In a flat-face hydraulic coupling, this part guides the mating nose, which needs a 19.8 mm bore, and holds the valve down in its carrier. Counted down from the coupling face, it stands in a 27.5 mm bore, screws into an M27 x 1 thread whose mouth is at 27 mm, and presses at 41 mm on a guide's 25.5 mm flange, which pushes back with 8.7 kN; a 22.3 mm step of that guide reaches up to 39 mm. A ring of 19.7 mm with a 22.3 mm flange slides 15 mm inside and must stop flush, with its flange's top at 8 mm, and a spring of 21.9 mm outside diameter works under it. No pressurised oil reaches the part, but rainwater does and must drain, through a 28 mm groove with outlets in which the carrier's thread ends at 35.5 mm; 10,000 a year.

With no oil pressure to hold, a thin tube is enough. It is turned from free-cutting 11SMnPb30, with both bores and the thread cut in one chucking so that nose and ring run true, and is then zinc plated.

The outside is 27 mm. The bore is 22.5 mm for the spring and the ring's flange, and narrows to 19.8 mm over the top 8 mm. The step between them stops the ring flush with the face.

Seven millimetres of M27 x 1 carry the 8.7 kN. Below the thread a 25.6 mm neck passes it on to the guide: about 108 mm2 beside the drain holes, or 80 MPa, and 95 on its end face.

Two 3 mm cross holes go through both walls. The lower one, at 38 mm, drains the floor of the spring room just above the guide's step. The upper one, at 24 mm, clears the carrier's mouth and also takes a hook spanner.

CAD program (CadQuery, mm):

```python
"""Cartridge body."""

import cadquery as cq

NOSE_D = 19.8
BODY_D, BODY_BORE, BODY_LIP, BODY_END = 27, 22.5, -8, -41
BODY_NECK_D, BODY_THREAD_Z = 25.6, (-28.5, -35.5)
GUIDE_SEAT = -39
DRAIN_D = 3
VENTS_Z = (-24, GUIDE_SEAT + 1)  # the upper pair drains the room round the part, above the carrier's mouth, and takes a hook spanner


def chamfered(d, z, c, inward):
    """Two points of a turned outline, from an end face onto diameter d. c is negative in a bore."""
    return [(d - 2 * c, z), (d, z + inward * abs(c))]


def turned(outside, inside):
    """A solid of revolution about Z, from (diameter, z) points that both run the same way."""
    points = [(d / 2, z) for d, z in [*outside, *inside[::-1]]]
    return cq.Workplane("XZ").polyline(points).close().revolve(360, (0, 0), (0, 1))


BODY_TOP = chamfered(BODY_D, 0, 0.3, -1)
BODY_BOTTOM = [(BODY_NECK_D, BODY_END), *chamfered(BODY_D, BODY_THREAD_Z[1], (BODY_D - BODY_NECK_D) / 2, 1)]
BODY_IN = [*chamfered(BODY_BORE, BODY_END, -0.3, 1), (BODY_BORE, BODY_LIP), *chamfered(NOSE_D, BODY_LIP, -0.3, 1)]
BODY_MOUTH = chamfered(NOSE_D, 0, -0.5, -1)
BODY_GROOVE = (BODY_NECK_D, BODY_THREAD_Z[0], 2)

blank = turned(BODY_BOTTOM + BODY_TOP[::-1], BODY_IN + BODY_MOUTH[::-1])

groove_d, groove_z, groove_length = BODY_GROOVE
relief = (
    cq.Workplane("XY", origin=(0, 0, groove_z))
    .circle((BODY_D + 1) / 2)
    .circle(groove_d / 2)
    .extrude(groove_length)
)

vents = (
    cq.Workplane("XZ")
    .pushPoints([(0, z) for z in VENTS_Z])
    .circle(DRAIN_D / 2)
    .extrude((BODY_D + 1) / 2, both=True)
)

result = blank.cut(relief).cut(vents)
```
